This piece hangs a drone's camera gimbal from its dampers and holds the roll motor. Datum: the roll axis, at the rear face of the camera's yoke; y aft, z up.

- Motor: 16 mm across, y 0 to 13.3, fixed from behind by two M1.6 screws at x ±4.2. Leads leave it rearward, on the axis and 5 mm above.
- Yoke, ahead of y 0: rises to z 19.1 when rolled. Two pins on it, 1.6 mm thick, stand 11 mm from the axis, 80° to each side of straight up, and reach to y 2.4. Let them turn 35° either way and stop them by about 38°.
- Four dampers grip a 1.2 mm plate, z 20.8 to 22, in 3.2 mm holes at (±7.5, -18.4) and (±5, 18.6).
- Circuit board: underside z 24.3, screws at (±10, -2.4).
- Bay: 34 mm wide in front, 28 mm from y 14.6 aft.
- Mount above the dampers: four screws with 3.2 mm heads, at (±15, 4.6) and (±12.4, 21.6). They are driven from below, past this piece, so leave them a way.

Yoke and camera weigh 20 g. 60,000 a year.

Plate, hanger and motor tube are one PC-ABS moulding, so the roll axis can't shift against the dampers. A slide forms the motor's bore.

The yoke's pins size the tube. They pass 10.2 mm from the axis, so the tube is 19.8 mm outside and clears them by 0.3 mm. Its bore of 17.2 mm leaves the turning motor 0.6 mm all round, and a wall of about 1.2 mm. The front ends 0.5 mm behind the yoke.

Above the tube a narrow neck does the stopping. At 38° a pin's inner side is 11 x sin 42° - 0.8 = 6.6 mm from the middle, so the neck is that wide on each side. At 35° the pins are still 0.3 mm away. Behind the pins the hanger widens to about 26.5 mm and is hollow, for stiffness with little weight.

The motor screws to a 1.3 mm rear wall with holes for its leads, and a slot above lets them up to the board. Two posts on the plate carry the board.

The model, in build123d:

```python
"""Roll housing, drawn in the drone's coordinates: the brief's datum lies at x 0, y -22.6, z 19."""

import math
from build123d import *

WALL = 1.2
LEAN = 0.012  # draft of tall faces, mm a mm (0.7 degrees)
SHUT_OFF = 0.055  # lean of a window's edges, where the mould's halves shut on each other (3.1 degrees)
COVE = 0.6
SMALL_COVE = 0.5
PILOT_14 = 1.1
BOSS_14 = 3.2
CLEAR_M16 = 1.8
GIMBAL_Z = 19
HOUSING, HOUSING_FRONT, HOUSING_STEP, HOUSING_REAR = 9.9, -22.1, -16.9, -8
HANGER, HANGER_NECK, HANGER_SLOT_X, HANGER_FIN_X, HANGER_SLOT_Z = 13.2, 6.6, 8.7, 11.6, 35.5
ROLL_MOTOR = 16
GIMBAL_BOLTS = 4.2
TRAY_Z = 39.8
DAMPERS = [(7.5, -41), (5, -4)]
GIMBAL_BOARD_Z = 43.3
GIMBAL_SCREWS = [(10, -25), (-10, -25)]
DOWN = [0, 0, -1]
AFT = [0, 1, 0]
SIDES = (1, -1)


def whole(half):
    """A symmetric outline from its +x half, front to rear."""
    return [*half, *((-p[0], *p[1:]) for p in reversed(half))]


def oblong(width, length, radius=0.0, x=0.0, y=0.0):
    return [(x + a * width / 2, y + b * length / 2, radius) for a, b in ((1, -1), (1, 1), (-1, 1), (-1, -1))]


def strip(half, front, rear, radius):
    return oblong(2 * half, rear - front, radius, 0, (front + rear) / 2)


def joined(turns):
    """A wire from corners given as (start, middle, end) of an arc, or as one sharp point."""
    edges = []
    for this, following in zip(turns, turns[1:] + turns[:1]):
        if len(this) == 3:
            edges.append(Edge.make_three_point_arc(*this))
        if (following[0] - this[-1]).length > 1e-4:
            edges.append(Edge.make_line(this[-1], following[0]))
    return Wire(edges)


def outline(corners, z=0.0, inset=0.0):
    """A polygon of (x, y, radius) corners at height z, moved inward by inset."""
    points = [Vector(c[0], c[1], z) for c in corners]
    hand = math.copysign(1, sum(a.cross(b).Z for a, b in zip(points, points[1:] + points[:1])))
    turns = []
    for k, corner in enumerate(corners):
        come, go = (points[k] - points[k - 1]).normalized(), (points[(k + 1) % len(points)] - points[k]).normalized()
        turn = math.atan2(come.cross(go).Z, come.dot(go))
        left = Vector(-come.Y - go.Y, come.X + go.X).normalized()
        point = points[k] + left * (hand * inset / math.cos(turn / 2))
        if len(corner) > 2 and corner[2]:
            way = math.copysign(1, turn)
            radius = max(corner[2] - inset * hand * way, 0.15)
            reach = radius * abs(math.tan(turn / 2))
            turns.append((point - come * reach, point + left * (way * radius * (1 / math.cos(turn / 2) - 1)), point + go * reach))
        else:
            turns.append((point,))
    return joined(turns)


def ruled(*wires):
    return Solid.make_loft(wires, ruled=True)


def tapered(corners, z0, z1, inset=0.0, lean=LEAN, shape=outline):
    """The outline at z0, drawn to z1; it narrows on the way, or widens with a negative lean."""
    return ruled(shape(corners, z0, inset), shape(corners, z1, inset + lean * abs(z1 - z0)))


def upright(corners, z0, z1, inset=0.0):
    return Solid.extrude(Face(outline(corners, z0, inset)), (0, 0, z1 - z0))


def along_x(corners, x0, x1, inset=0.0):
    """A (y, z) outline drawn along x."""
    return Plane.YZ.location * upright(corners, x0, x1, inset)


def cone(start, end, d0, d1):
    way = Vector(end) - Vector(start)
    plane = Plane(start, z_dir=way)
    return Solid.make_cylinder(d0 / 2, way.length, plane) if d0 == d1 else Solid.make_cone(d0 / 2, d1 / 2, way.length, plane)


def peg(x, y, z0, z1, d, lean=LEAN):
    """A boss or a core pin that is d across at z0 and widens toward z1; with a negative lean it narrows."""
    return cone((x, y, z0), (x, y, z1), d, d + 2 * lean * abs(z1 - z0))


def pilot(x, y, z0, z1, d):
    """A cored hole for a thread-forming screw, with its lead-in at z0."""
    way = math.copysign(1, z1 - z0)
    return peg(x, y, z0, z1, d + 0.05, -0.009) + cone((x, y, z0), (x, y, z0 + way * 0.35), d + 0.6, d - 0.1)


def looking(solid, way):
    """The faces that look that way."""
    return [face for face in solid.faces() if face.normal_at().dot(Vector(way)) > 0.3]


def end_edges(solid, way):
    """The edges where the faces that look that way meet the drafted walls."""
    ends = {edge for face in looking(solid, way) for edge in face.edges()}
    return [edge for face in solid.faces() if abs(face.normal_at().dot(Vector(way))) < 0.1 for edge in face.edges() if edge in ends]


def coved(room, way, radius=COVE):
    """A room with the corners rounded at the end that lies that way."""
    return room.solid().fillet(radius, end_edges(room, way))


def pair(*solids):
    """Features of the +x side, and their mirror images."""
    return [*solids, *(s.mirror(Plane.YZ) for s in solids)]


def spots(half):
    return [(side * x, y) for x, y in half for side in SIDES]


HANGER_FLOOR = GIMBAL_Z - 1


def hanger(wall=0.0, bottom=HANGER_FLOOR, half=HANGER, front=HOUSING_STEP):
    return tapered(strip(half, front + 0.25 * wall * (front > HOUSING_FRONT), HOUSING_REAR, 1.3 + wall / 2), TRAY_Z + WALL * (1 + wall), bottom, wall - 0.15, 0.009)


def hanger_neck(wall=0.0):
    return hanger(wall, GIMBAL_Z + 4, HANGER_NECK + 0.6 * (not wall) - 0.3 * wall, HOUSING_FRONT)


def housing_drum(wall=0.0, front=-30, rear=0):
    return cone((0, front, GIMBAL_Z), (0, rear, GIMBAL_Z), 2 * (HOUSING - wall), 2 * (HOUSING - wall))


def hanger_slots():
    """Beside the neck, in the front wall, and in the rear wall for the leads; all open through the tray."""
    top, (inner, outer) = TRAY_Z + 2 * WALL, (HANGER_NECK + 0.1, HOUSING + 0.4)
    front, rear = HOUSING_FRONT - 0.4, HOUSING_STEP + 0.1
    beside_neck = tapered([(inner, front), (outer - SHUT_OFF * (rear - front), front), (outer, rear), (inner, rear)], GIMBAL_Z, top, 0, -0.009)
    return [*pair(beside_neck - housing_drum(), tapered(oblong(1.2, 3, 0, HANGER_SLOT_X, HOUSING_STEP + 0.8), HANGER_SLOT_Z, top, 0, -LEAN)),
            tapered(oblong(5, 3, 0, 0, HOUSING_REAR - 0.9), GIMBAL_Z + HOUSING + 0.8, top, 0, -SHUT_OFF)]


def hanger_room(wall=WALL):
    return hanger(wall, HANGER_FLOOR + wall).fuse(hanger_neck(wall)) - housing_drum(WALL - wall)


ROLL_SEAT = HOUSING_REAR - 1.3


def roll_bore(reach=HOUSING_FRONT - 1):
    holes = [(0, 0, 3.4), (GIMBAL_BOLTS, 0, CLEAR_M16), (-GIMBAL_BOLTS, 0, CLEAR_M16), (0, 5, 2.4)]
    return coved(cone((0, ROLL_SEAT, GIMBAL_Z), (0, reach, GIMBAL_Z), ROLL_MOTOR + 1.2, ROLL_MOTOR + 1.2 + 0.02 * (ROLL_SEAT - reach)), AFT).fuse(
        *(cone((x, ROLL_SEAT, GIMBAL_Z + z), (x, HOUSING_REAR + 0.5, GIMBAL_Z + z), d, d) for x, z, d in holes))


DAMPER_NECK = 3.2

tray = whole([(11, -44.5, 3), (14.5, -36, 3), (14.5, HOUSING_FRONT + 1.4, 1), (HANGER - 1, HOUSING_FRONT + 1.4), (HANGER - 1, HOUSING_REAR - 0.5), (8.4, HOUSING_REAR - 0.5), (8.4, -0.6, 3)])
fin = along_x([(HOUSING_FRONT, TRAY_Z), (HOUSING_FRONT, TRAY_Z - 1.5), (HOUSING_STEP + 0.5, HANGER_SLOT_Z - 2), (HOUSING_STEP + 0.5, TRAY_Z)], 0, 20)
fin_plan = [(HANGER_FIN_X + x, y) for x, y in ((-0.48, HOUSING_FRONT - 1), (0.55, HOUSING_FRONT - 1), (0.55, HOUSING_STEP + 1), (-0.56, HOUSING_STEP + 1))]
seam = housing_drum(-1, HOUSING_STEP - 0.3, HOUSING_STEP + 0.1) - housing_drum(0.25)
with BuildPart() as housing:
    add([hanger(), hanger_neck(), housing_drum() & hanger(0, 5, front=HOUSING_FRONT)])
    add(seam & upright(oblong(2 * HOUSING - 0.6, 60), 0, HANGER_FLOOR), mode=Mode.SUBTRACT)
    add(tapered(strip(0.6, HOUSING_FRONT + 0.3, HOUSING_STEP - 0.4, 0), GIMBAL_Z - HOUSING + 0.3, GIMBAL_Z - HOUSING - 0.6, 0, 0.05))
    add([upright(tray, TRAY_Z, TRAY_Z + WALL), *pair(fin & tapered(fin_plan, TRAY_Z, GIMBAL_Z, 0, 0.009))])
    add([peg(x, y, GIMBAL_BOARD_Z, TRAY_Z + WALL, BOSS_14) for x, y in GIMBAL_SCREWS])
    room = hanger_room().solid()
    floor = {edge for face in looking(room, DOWN) for edge in face.edges()}
    add([room.fillet(SMALL_COVE, [edge for edge in room.edges() if edge in floor]), *hanger_slots(), roll_bore()], mode=Mode.SUBTRACT)
    add([pilot(x, y, GIMBAL_BOARD_Z, TRAY_Z - 0.1, PILOT_14) for x, y in GIMBAL_SCREWS], mode=Mode.SUBTRACT)
    with Locations(*((x, y, TRAY_Z + WALL) for x, y in spots(DAMPERS))):
        Hole(DAMPER_NECK / 2, WALL)

result = housing.part
```
